An adjustable strut in a drone's arm latch is made of two ends joined by a setting screw; this is the end at the lever's knee. Its datum is the knee pin, 3.96 mm thick, carried in a lever channel 10.2 mm wide whose web lies 6.5 mm above the pin. The setting screw, M4 × 0.5, comes in along the strut's axis until its tip is 7.2 mm from the pin's centre. The screw's hexagon starts at 17.7 mm, and a lock nut 2.2 mm thick needs room to back off in between. The strut carries 700 N in compression and swings on the pin when the arm is folded. Spray reaches it. Yearly need: 600.

A short block does this job: 10 mm wide, so it has 0.2 mm of play in the channel, and 9 mm high, which leaves 2 mm under the web at the pin. Its end is rounded about the pin to swing freely. I mill it from 7075-T6 bar in three set-ups and have it anodised against the spray.

The pin's hole is 4.0 mm. Over the full width the pin bears at 700 / (4 × 10) = 18 MPa.

The threaded face stands 13.2 mm from the pin. That gives the screw 6 mm of engagement and leaves 4.5 mm to its hexagon, enough for the nut and 2.3 mm to back it off. The thread is 7.5 mm deep, so the screw can go 1.5 mm further in. The core hole stops about 2.2 mm short of the pin's hole and leaves a solid wall between them.

CAD program (CadQuery, mm):

```python
"""Latch strut: the strut's knee end. The origin is the pin at the strut's other end, with x toward the knee; the knee pin is at x = STRUT_L, about 46.2."""

import math
import cadquery as cq

LEVER_PIVOT, KNEE, STRUT_X, PAST_CENTRE = (0, 34), (74, 29), 28, 1.5
LEVER_DROP = math.degrees(math.atan2(LEVER_PIVOT[1] - KNEE[1], KNEE[0] - LEVER_PIVOT[0]))
STRUT_PIVOT = (STRUT_X, LEVER_PIVOT[1] - STRUT_X * math.tan(math.radians(LEVER_DROP)) + PAST_CENTRE / math.cos(math.radians(LEVER_DROP)))
STRUT_L = math.dist(KNEE, STRUT_PIVOT)
LUG_W = 10
STRUT_H = 9
KNEE_START = 33
STRUT_TAP = 7.5
FINE_PITCH = 0.5
LATCH_HOLE = 4


def bore(d, depth):
    return cq.Workplane("YZ", origin=(KNEE_START, 0, 0)).circle(d / 2).extrude(depth)


half = STRUT_H / 2
strut = (
    cq.Workplane("XZ")
    .moveTo(KNEE_START, -half)
    .lineTo(STRUT_L, -half)
    .threePointArc((STRUT_L + half, 0), (STRUT_L, half))
    .lineTo(KNEE_START, half)
    .close()
    .moveTo(STRUT_L, 0)
    .circle(LATCH_HOLE / 2)
    .extrude(LUG_W / 2, both=True)
    .cut(bore(4, STRUT_TAP))
    .cut(bore(4 - FINE_PITCH, STRUT_TAP + 3 * FINE_PITCH))
)

result = strut
```
